Four of these close the ends of the two copper tubes that feed an ice maker's cold fingers, and each lets a 6 mm copper pipe through its centre. The tube is 16 mm outside and 14 mm inside, and the first finger's hole begins at least 7 mm in from its end. The joints are brazed and must stay tight at 12 bar through some 140 changes from freezing to hot gas a day; with 100,000 machines a year, that makes 400,000 plugs.

The plug is copper like the tube and pipe, so all three expand together and braze alike. At 400,000 a year a small round piece with a head is best cold headed from wire and pierced, with hardly any waste. It gets its nickel with the brazed assembly.

The shank is 13.9 mm across and the hole 6.1 mm. Both leave 0.05 mm all round, a gap that draws the braze in. The 1.5 mm head matches the tube's 16 mm outside and sets the depth without a fixture.

The shank goes 4 mm in, which stays 3 mm clear of the finger's hole. Pressure pushes with 1.2 MPa × 154 mm² = 185 N. Over a lap of π × 13.9 × 4 = 175 mm², that is 1.1 MPa of shear, very little for a brazed joint. The pipe gets the whole 5.5 mm as its lap.

CAD program (CadQuery, mm):

```python
"""Header plug."""

import cadquery as cq

HEADER_D = 16
HEADER_WALL = 1
PLUG_L = 4
PLUG_HEAD = 1.5
SOCKET = 6.1

PLUG_D = HEADER_D - 2 * HEADER_WALL - 0.1

result = (
    cq.Workplane("XY")
    .circle(HEADER_D / 2)
    .extrude(PLUG_HEAD)
    .union(cq.Workplane("XY").circle(PLUG_D / 2).extrude(-PLUG_L))
    .cut(
        cq.Workplane("XY", origin=(0, 0, -PLUG_L))
        .circle(SOCKET / 2)
        .extrude(PLUG_L + PLUG_HEAD)
    )
)
```
